Four upright spacers hold a battery's wall bracket off a concrete wall, each on one M8 anchor. At 3,000 batteries a year that makes 12,000.

Heights are from the top edge of the bracket's rail. The bracket's plate lies 35 mm from the wall and meets the spacer, and is welded to it, from 80 to 26 mm below that edge. The rail stands further forward, and the anchor's nut, with a flange 17.9 mm across, is tightened over it with a socket 20 mm across. Drilled holes may be 2 mm off sideways.

Spacers stand in pairs, 82 mm between centres. Two cables, 14 mm thick and 35 mm apart, run down between them and must be tied there. As the case is lowered, its hanging lip passes 0.5 mm in front of the spacers, but may come 2 mm too close to the wall.

Proof load on each: 600 N down, 48 mm from the wall, and 75 N outward at the rail's edge.

A channel with its back on the wall gives two legs for the bracket and an open front for the socket. It is 32 mm wide, 35 deep and 108 high, in 2 mm S355. A compound die pierces and blanks it, which 12,000 a year justify; then both legs are folded. It is powder-coated with the bracket.

The anchor sits 11 mm above the rail's edge, so the socket clears the rail by 1 mm. Its slot, 13 x 9 mm, allows 2 mm of drilling error either way. The foot is 91 mm below the anchor, so the pull on it is (600 x 48 + 75 x 80) / 91 = 382 N. Taken as a simple span of 30 mm between the legs, with 30 mm of height less the slot at work, the back sees about 205 MPa.

The legs' front corners slope back at 30° over the top 18 mm and lead a lip that comes too close forward again. The width leaves 50 mm between a pair for the cables. Each leg has two slots, 9 x 3 mm, for a tie.

The model, in CadQuery:

```python
"""Wall channel. Its back is anchored to the wall, and its legs carry the bracket; their sloping tops lead the case's hanging lip past.

The rail's top edge is z = 0; y runs from the case's front face to the wall, at 230.
"""

import math
import cadquery as cq

DEPTH = 170
HEAVY = 2
M3, M4, M5, M6, M8 = 3, 4, 5, 6, 8
CLEAR = {M3: 3.4, M4: 4.5, M5: 5.5, M6: 6.6, M8: 9}  # clearance holes
WALL_Y = DEPTH + 60
BRACKET_Y = DEPTH + 25
CLEAT_LEAN = 30
BRACKET_H = 80
CHANNEL_W = 32
CHANNEL_TOP = 28
CHANNEL_RAMP = 18
CABLE_TIE_SLOT, CABLE_TIE_PITCH, CABLE_TIE_Y, CABLE_TIE_Z = (9, 3), 10, WALL_Y - 17, -2  # a pair in each leg, for a tie round the cable beside it
ANCHOR_RISE, ANCHOR_SLOT = 11, 13  # over the rail, where a socket reaches


def leaning(height, angle):
    """How far a sloping face leans over its height."""
    return height * math.tan(math.radians(angle))


def block(width, depth, radius):
    """A full-height block from the legs' free edges towards the wall, with its corners at the wall rounded."""
    return (
        cq.Workplane("XY", origin=(0, BRACKET_Y, -BRACKET_H))
        .box(width, depth, BRACKET_H + CHANNEL_TOP, centered=(True, False, False))
        .edges("|Z and >Y")
        .fillet(radius)
    )


half = CHANNEL_W / 2
depth = WALL_Y - BRACKET_Y
channel = block(CHANNEL_W, depth, 2 * HEAVY).cut(block(CHANNEL_W - 2 * HEAVY, depth - HEAVY, HEAVY))

ramp = (
    cq.Workplane("YZ", origin=(0, BRACKET_Y, CHANNEL_TOP))
    .polyline([(0, 0), (0, -CHANNEL_RAMP), (leaning(CHANNEL_RAMP, CLEAT_LEAN), 0)])
    .close()
    .extrude(half, both=True)
)
cable_ties = (
    cq.Workplane("YZ", origin=(0, CABLE_TIE_Y, CABLE_TIE_Z))
    .rarray(CABLE_TIE_PITCH, 1, 2, 1)
    .slot2D(*CABLE_TIE_SLOT, angle=90)
    .extrude(half, both=True)
)
anchor = (
    cq.Workplane("XZ", origin=(0, WALL_Y, ANCHOR_RISE))
    .slot2D(ANCHOR_SLOT, CLEAR[M8])
    .extrude(HEAVY)
)

result = channel.cut(ramp).cut(cable_ties).cut(anchor)
```
